- Link between a robot's vertical first axis and its horizontal second axis; 600 a year.
- Datum: where the axes cross. z is up, and the second axis runs along y.
- Below: a torque sensor with its seat at z = −138, a 174 pilot 3 deep, twelve M8 on 156 and a 6 mm dowel. Its screws can only be driven from inside the link. A steel ring of 172 outside goes under their heads.
- Side: a gear seated at y = −104, body 186, flange 226, twelve M8 on 206. Its drive reaches back to y = 43. A seal ring is bonded round the gear, on a diameter of 236.
- Far side: a standard 168 cover over a 143 opening, six M4 on 155. The cable loop behind the drive is reached here.
- Load: 1,900 N m peak.
- Hosed down. The foundry can't age castings.

Two large round seats at right angles, with a closed skin between them, make a casting: A356, sand cast round one core. The skin is a barrel along the second axis, blended into a round neck over the sensor.

A 7 mm wall is ample. On a ring of 115 mean radius, 1,900 N m gives 1,900,000 / (π × 115² × 7) = 6.5 MPa.

The 186 gear bore doubles as the way in for the sensor's steel ring and screws, so the bottom needs no hatch of its own. The flange under those screws is 19 thick.

Unaged alloy makes poor threads for a gear, so the 16 mm gear wall has twelve holes for steel inserts of 14 mm outside. Toward the back the barrel narrows to the standard cover. Its face at y = 128 leaves 85 mm behind the drive for the cable loop.

The model, in CadQuery:

```python
"""Shoulder."""

import math
import cadquery as cq

SHOULDER_HEIGHT = 380
LEAD_IN = 0.5
DOWEL_PLAY = 0.02

# Gear
BODY, OD, PCD = 186, 226, 206
BOLTS = 12
INSERT = 14  # a thread insert's outer thread
SEAT_T = 16
SPIGOT_H, SPIGOT_WALL = 5, 4
WELL = OD + 2
SPIGOT = WELL + 2 * SPIGOT_WALL

# Torque sensor and link
OUT_Z, SENSOR_T, RECESS, RING_W = 32, 16, 3, 16
SENSOR = 174
LINK_PCD, LINK_BORE, LINK_T = 156, 140, 19
CLEARANCE, WASHER, DOWEL = 9, 16, 6
TOP = OUT_Z + SENSOR_T  # the next link seats here
LINK_FACE = TOP - RECESS
FACE = LINK_FACE - 1 - RING_W  # end of the link that holds the gear
WALL = TOP + LINK_T + 2  # inner side of the next link's flange, as cast

BIG_R = 123
J1_SEAT = 194
J2_SEAT = 104
SHOULDER_WALL = 7
WALL_FILLET = 4
SHOULDER_BACK, SHOULDER_COVER_Z = 128, -22
SHOULDER_ROWS = [(-150, -123, 123, -123, 123), (-132, -BIG_R, BIG_R, -BIG_R, BIG_R), (-70, -124, 124, -124, 124), (0, -123, 115, -121, 121), (70, -117, 92, -107, 107),
                 (SHOULDER_BACK, -106, 62, -84, 84), (146, -101, 51, -75, 75)]
SHOULDER_NECK = [(J1_SEAT + LINK_FACE - SHOULDER_HEIGHT, BIG_R), (-70, 118), (0, 94)]
COVER_OPENING, COVER_SCREW_R, COVER_SCREWS = 71.5, 77.5, 6
COVER_RIM = 16
COVER_THREAD = 9
M4, M4_PITCH, M4_TAP_DRILL = 4, 0.7, 3.3

# Planes of the half sections: x is the radius, y runs along the axis of the joint or cover
J1_IN_SHOULDER = cq.Plane((0, 0, J1_SEAT - SHOULDER_HEIGHT), (1, 0, 0), (0, -1, 0))
J2_IN_SHOULDER = cq.Plane((0, -J2_SEAT, 0), (1, 0, 0), (0, 0, -1))
SHOULDER_COVER = cq.Plane((0, SHOULDER_BACK, SHOULDER_COVER_Z), (1, 0, 0), (0, 0, 1))


def band(r0, r1, z0, z1):
    return [(r0, z0), (r1, z0), (r1, z1), (r0, z1)]


def turn(points, at):
    """Revolves a half section of (r, z) points."""
    return cq.Workplane(at).polyline(points).close().revolve(360, (0, 0), (0, 1))


def section(y, z0, z1, x0, x1):
    """The elliptic outline across Y at y: z0 to z1 high, x0 to x1 wide."""
    points = []
    for k in range(32):
        a = math.radians(k * 360 / 32)
        points.append(cq.Vector((x0 + x1) / 2 + (x1 - x0) / 2 * math.sin(a), y, (z0 + z1) / 2 + (z1 - z0) / 2 * math.cos(a)))
    return cq.Wire.assembleEdges([cq.Edge.makeSpline(points, periodic=True, parameters=list(range(33)))])


def even(rows, count=14):
    """Rows at even steps on smooth curves through the given ones."""
    steps = [b[0] - a[0] for a, b in zip(rows, rows[1:])]
    rates = [[(v - u) / h for u, v in zip(a, b)] for a, b, h in zip(rows, rows[1:], steps)]
    slopes = [rates[0], *([(p * k + q * h) / (h + k) for p, q in zip(a, b)] for a, b, h, k in zip(rates, rates[1:], steps, steps[1:])), rates[-1]]
    out = []
    for i in range(count):
        s, k = i * sum(steps) / (count - 1), 0
        while k < len(steps) - 1 and s > steps[k]:
            s, k = s - steps[k], k + 1
        t, h = s / steps[k], steps[k]
        out.append([(1 + 2 * t) * (1 - t) ** 2 * a + t * (1 - t) ** 2 * h * p + t * t * (3 - 2 * t) * b + t * t * (t - 1) * h * q
                    for a, b, p, q in zip(rows[k], rows[k + 1], slopes[k], slopes[k + 1])])
    return out


def body(rows, wall=0):
    """A smooth solid through the rows, along the y axis; with a wall, the room inside it."""
    rows = even(rows)
    near = [(rows[max(k - 1, 0)], rows[min(k + 1, len(rows) - 1)]) for k in range(len(rows))]
    rows = [(r[0], *(r[i] + wall * math.hypot(1, (b[i] - a[i]) / (b[0] - a[0])) * (1 if i % 2 else -1) for i in range(1, 5))) for r, (a, b) in zip(rows, near)]
    return cq.Workplane(obj=cq.Solid.makeLoft([section(*row) for row in rows]))


def barrel(rows, wall=0):
    """A round solid about the z axis, through (z, radius) rows."""
    points = [(r - wall, z) for z, r in rows]
    return (
        cq.Workplane("YZ")
        .moveTo(*points[0])
        .spline(points[1:], includeCurrent=True)
        .lineTo(0, points[-1][1])
        .lineTo(0, points[0][1])
        .close()
        .revolve(360, (0, 0), (0, 1))
    )


def creases(part):
    """The edges where a lofted body meets a barrel."""
    on_barrels = part.faces("%REVOLUTION").edges().vals()
    return [edge for edge in part.faces("%BSPLINE").edges().vals() if any(edge.isSame(other) for other in on_barrels)]


# Skin
skin = body(SHOULDER_ROWS).union(barrel(SHOULDER_NECK))
skin = (
    skin.newObject(creases(skin))
    .fillet(10)
    .cut(turn(band(0, 160, FACE, 80), J2_IN_SHOULDER))
    .cut(turn(band(0, 160, 0, 40), SHOULDER_COVER))
)

# Room inside, short of the gear wall, the sensor wall and the cover rim
room = (
    body(SHOULDER_ROWS, SHOULDER_WALL)
    .union(barrel(SHOULDER_NECK, SHOULDER_WALL))
    .cut(turn(band(0, OD / 2 + 45, -SEAT_T, FACE + 30), J2_IN_SHOULDER))
    .cut(turn(band(0, SENSOR / 2 + 50, LINK_FACE - 30, WALL), J1_IN_SHOULDER))
    .cut(turn(band(0, 110, -COVER_RIM, 30), SHOULDER_COVER))
)
# The corner between the link's skin and the cross wall
room = room.faces("<Z").edges().fillet(WALL_FILLET)

shoulder = skin.cut(room)

# Pilot, bore and screw holes where the link sits on a torque sensor, and the spot face under its pressure ring
r, back = SENSOR / 2, TOP + LINK_T
spot_face_r = LINK_PCD / 2 + WASHER / 2 + 0.5
sensor_plane = cq.Workplane("XY", origin=(0, 0, J1_SEAT - SHOULDER_HEIGHT + TOP))
shoulder = (
    shoulder
    .cut(turn([(0, LINK_FACE), (r + LEAD_IN, LINK_FACE), (r, LINK_FACE + LEAD_IN), (r, TOP), (LINK_BORE / 2, TOP), (LINK_BORE / 2, back + 3), (0, back + 3)], J1_IN_SHOULDER))
    .cut(turn(band(0, spot_face_r, back, back + 3), J1_IN_SHOULDER))
    .cut(sensor_plane.polarArray(LINK_PCD / 2, 180 / BOLTS, 360, BOLTS).circle(CLEARANCE / 2).extrude(LINK_T))
    .cut(sensor_plane.center(0, LINK_PCD / 2).circle((DOWEL + DOWEL_PLAY) / 2).extrude(LINK_T))
)

# Bore and seat for a gear, threads for its inserts, and the spigot for its seal ring
top = FACE + SPIGOT_H
shoulder = (
    shoulder
    .union(turn([(0, FACE - 1), (SPIGOT / 2, FACE - 1), (SPIGOT / 2, top - LEAD_IN), (SPIGOT / 2 - LEAD_IN, top), (0, top)], J2_IN_SHOULDER))
    .cut(turn([(0, -SEAT_T - 1), (BODY / 2, -SEAT_T - 1), (BODY / 2, -LEAD_IN), (BODY / 2 + LEAD_IN, 0), (WELL / 2, 0), (WELL / 2, top), (0, top)], J2_IN_SHOULDER))
    .cut(
        cq.Workplane("XZ", origin=(0, -J2_SEAT, 0))
        .polarArray(PCD / 2, 180 / BOLTS, 360, BOLTS)
        .circle(INSERT / 2)
        .extrude(-SEAT_T - 1)
    )
)

# Cover seat
r = COVER_OPENING
cover_screws = cq.Workplane("XZ", origin=(0, SHOULDER_BACK, SHOULDER_COVER_Z)).polarArray(COVER_SCREW_R, 0, 360, COVER_SCREWS)
shoulder = (
    shoulder
    .cut(turn([(0, -COVER_RIM - 1), (r, -COVER_RIM - 1), (r, -LEAD_IN), (r + LEAD_IN, 0), (0, 0)], SHOULDER_COVER))
    .cut(cover_screws.circle(M4_TAP_DRILL / 2).extrude(COVER_THREAD + 2 * M4_PITCH))
    .cut(cover_screws.circle(M4 / 2).extrude(COVER_THREAD))
)

result = shoulder
```
